Owners of a small floor robot change its battery themselves, from below, with one small screwdriver. We need the door; 200,000 a year. Origin: the middle of its recess, with heights measured inward from the robot's underside.

- Recess: 22.5 × 79.5 mm, 1.6 deep. The bay behind is 19.6 × 76.
- Front end: a slot over the base plate, 8.8 mm wide, from height 1.6 to 3.4, reaching 43.5 from the middle.
- Rear end: a round-ended pocket 11 mm wide, 2.6 deep, from 36.8 to 49. In its roof is a 1.75 mm hole, 7 deep, at 43.5.
- Cell: 40 g, 18.4 mm across, lowest point at 2.8. It presses on the door through a pad 50 mm long, near the middle.
- A parcel drop of 1 m; allow 50 g of shock, which is 20 N on the door.
- 6 mm of floor clearance.

One screw is enough if the other end hooks in. A tongue 8 mm wide goes into the front slot and lies over the base plate; the door then swings shut. At the rear a rounded tab enters the pocket and takes one ST2.2 screw through a 2.5 mm hole. The screw's seat is sunk 1.2 mm, so the head stands only 0.6 mm proud, well clear of the floor.

The plate is 22 × 79 mm and 1.6 mm thick, flush with the underside, with 0.25 mm of play all round. Under 20 N on that pad it bends between tongue and screw, 84 mm apart, under 10 × (42 − 12.5) = 295 N mm. A plain plate is too limp for that: with 7.5 mm⁴ and 2300 MPa it bows by 12 mm, which draws its ends 4 mm together, while the tongue lies only 1.75 mm over the base plate, so it can slip out and let the cell fall. The door therefore has two ribs along its inside, 1.2 mm thick, 3 mm high and 72 mm long, 18.8 mm apart over their outer faces. They stand 0.4 mm inside the bay's walls and almost 2 mm clear of the cell. They bring the door to about 43 mm⁴, and the bow down to 2 mm, which draws the ends together by little more than 0.1 mm, so the tongue keeps its hold. The stress is highest at the ribs' tops, 3.4 mm from the neutral axis: 295 × 3.4 / 43 = 23 MPa. ABS stands that, though a drop test must confirm the shock.

A groove for a fingernail near the front helps to draw the tongue out. The door is moulded without slides. For that, the plate's front edge leans out by 0.05 mm toward the tongue above it and runs into it without a gap, which takes 0.05 mm of the play there; an edge that leans in like the others and ends in a nick traps the mould by 0.1 mm.

The part in FreeCAD (millimetres):

```python
"""Battery door. x and y start at the middle of its recess, with the front toward -y; z starts at the floor, so the robot's underside is at z = 6."""

import math
import FreeCAD as App
import Part
from FreeCAD import Vector

WALL = 1.6
RIB = 1.2
DRAFT = 1
FINE = 0.6  # draft of ribs, bosses and bores
CLEAR = 2.5
UNDER = 6  # ground clearance
FLOOR = UNDER + WALL
DOOR_W = 22
DOOR_L = 79
DOOR_SCREW_Y, DOOR_TAB, TAB_TOP, DOOR_SEAT = 43.5, 9, 8.6, 7.2
TONGUE_W, TONGUE_L = 8, 2
RIBS_W, RIBS_L, RIBS_H = 18.8, 72, 3  # the stiffening ribs, over their outer faces


def lean(height, draft=DRAFT):
    """How far a drafted face leans over that height."""
    return abs(height) * math.tan(math.radians(draft))


def outline(width, length, corner, z):
    """A closed rectangular wire at z, with round corners if corner is not 0."""
    x, y = width / 2 - corner, length / 2 - corner
    if not corner:
        return Part.makePolygon([Vector(x, y, z), Vector(-x, y, z), Vector(-x, -y, z), Vector(x, -y, z), Vector(x, y, z)])
    centres = [(x, y), (-x, y), (-x, -y), (x, -y)]
    ends = [
        (Vector(x + corner, y, z), Vector(x, y + corner, z)),
        (Vector(-x, y + corner, z), Vector(-x - corner, y, z)),
        (Vector(-x - corner, -y, z), Vector(-x, -y - corner, z)),
        (Vector(x, -y - corner, z), Vector(x + corner, -y, z)),
    ]
    edges = []
    for i, (cx, cy) in enumerate(centres):
        edges.append(Part.makeCircle(corner, Vector(cx, cy, z), Vector(0, 0, 1), 90 * i, 90 * (i + 1)))
        edges.append(Part.makeLine(ends[i][1], ends[(i + 1) % 4][0]))
    return Part.Wire(edges)


def block(width, length, corner, z0, z1, draft=DRAFT):
    """A drafted block with round corners, width x length at z0."""
    inset = lean(z1 - z0, draft)
    start = outline(width, length, corner, z0)
    end = outline(width - 2 * inset, length - 2 * inset, corner - inset if corner else 0, z1)
    return Part.makeLoft([start, end], True, True)


plate = block(DOOR_W, DOOR_L, 0.6, UNDER, FLOOR)

# keep the plate from bowing and drawing its tongue out
rib = block(RIB, RIBS_L, 0, FLOOR, FLOOR + RIBS_H, FINE)
rib_x = (RIBS_W - RIB) / 2
ribs = [rib.translated(Vector(x, 0, 0)) for x in (-rib_x, rib_x)]

tab = block(DOOR_TAB, DOOR_TAB + 1.6, DOOR_TAB / 2 - 0.1, UNDER, TAB_TOP)
tab.translate(Vector(0, DOOR_SCREW_Y - 0.8, 0))
head = Part.makeCone(4.8 / 2, 4.8 / 2 - lean(DOOR_SEAT - UNDER, 3), DOOR_SEAT - UNDER, Vector(0, DOOR_SCREW_Y, UNDER))
bore = Part.makeCylinder(CLEAR / 2, TAB_TOP - DOOR_SEAT, Vector(0, DOOR_SCREW_Y, DOOR_SEAT))

front = -DOOR_L / 2
profile = [
    (front + 2.6, FLOOR),
    (front + 2, FLOOR + 1.4),
    (front - TONGUE_L, FLOOR + 1.4),
    (front - TONGUE_L, FLOOR + 0.5),
    (front - 1, FLOOR + 0.1),
    (front - 0.05, FLOOR + 0.1),
    (front, UNDER),
]  # its last side is the plate's edge, which leans out to free the mould
points = [Vector(-TONGUE_W / 2, y, z) for y, z in profile]
tongue = Part.Face(Part.makePolygon(points + points[:1])).extrude(Vector(TONGUE_W, 0, 0))

groove = block(13, 1.3, 0.6, UNDER, UNDER + 0.6, 5)  # nail groove
groove.translate(Vector(0, front + 2.4, 0))

door = plate.multiFuse(ribs + [tab, tongue]).removeSplitter()
for tool in (head, bore, groove):
    door = door.cut(tool)

result = door.removeSplitter()
Part.show(result)
```
